A cockpit's thin shell can't hold up what hangs from its roof. A square beam lies across the roof; you design the upright that carries one end of it, outside the shell. It must serve on either side.

Measure x outward from the shell's datum line and y up from the deck. The shell's outer face runs through (730, 0), (730, 900), (450, 1,640) and (200, 1,950). Its foot turns out 50 mm on the deck and is 3 mm thick.

The beam is 80 × 80 mm aluminium, its underside at y = 1,955 and its end at x = 200. Between it and the shell's top lies the roof sheet, 4.76 mm thick, whose edge is at x = 200 too. An aluminium sole plate on the deck reaches from x = 781 to 861, its top at y = 8.

Each upright takes 750 N down and 250 N sideways from the beam. Forty a year.

The upright has to follow a bent outline in one plane, so I laser cut it from 7.94 mm 5052-H32 plate. It has no folds, and turned over it serves the other side.

Its inner edge follows the shell, to which it is welded, so it also stiffens the skin. A 10 mm chamfer cuts its lower inner corner. At the top it laps the beam's side by 200 mm and stops 10 mm under the beam's top, which leaves a ledge for the weld.

It is about 100 mm deep at the sill and 115 mm at the foot. Only 74 mm of the foot rests on the sole. Standing alone, that would see 750 × 0.7 + 250 × 2.0 = 1,025 N m, or about 140 MPa, too much beside a weld. So the upright relies on its welds to the shell, and on the opposite upright.

CAD program (CadQuery, mm):

```python
"""Former. The upright under one end of the roof's beam: it stands on a sole beside the shell's foot, follows the skin, and laps the beam. X is out from the shell's datum line, Y up from the deck."""

import cadquery as cq

STOUT = 4.76
SOLE_T = 7.94
BOND = 0.1
POST = (80, 80, 4)
COCKPIT = ((730, 0), (730, 900), (450, 1640), (200, 1950))
FORMER_DEPTH = 100
FORMER_FOOT = 125
FORMER_LAP = 200

(wall, _), sill, brow, (eave, top) = COCKPIT
roof, inboard, ease = top + BOND + STOUT, eave - FORMER_LAP, 10
inside = [(wall + ease, SOLE_T), (wall, SOLE_T + ease), sill, brow, (eave, top), (eave, roof), (inboard, roof)]
outside = [
    (wall + FORMER_FOOT, SOLE_T),
    (sill[0] + FORMER_DEPTH, sill[1] + 20),
    (brow[0] + 90, brow[1] + 50),
    (eave + 60, roof + POST[1] - ease),
    (inboard, roof + POST[1] - ease),
]

result = cq.Workplane("XY").polyline(outside + inside[::-1]).close().extrude(SOLE_T)
```
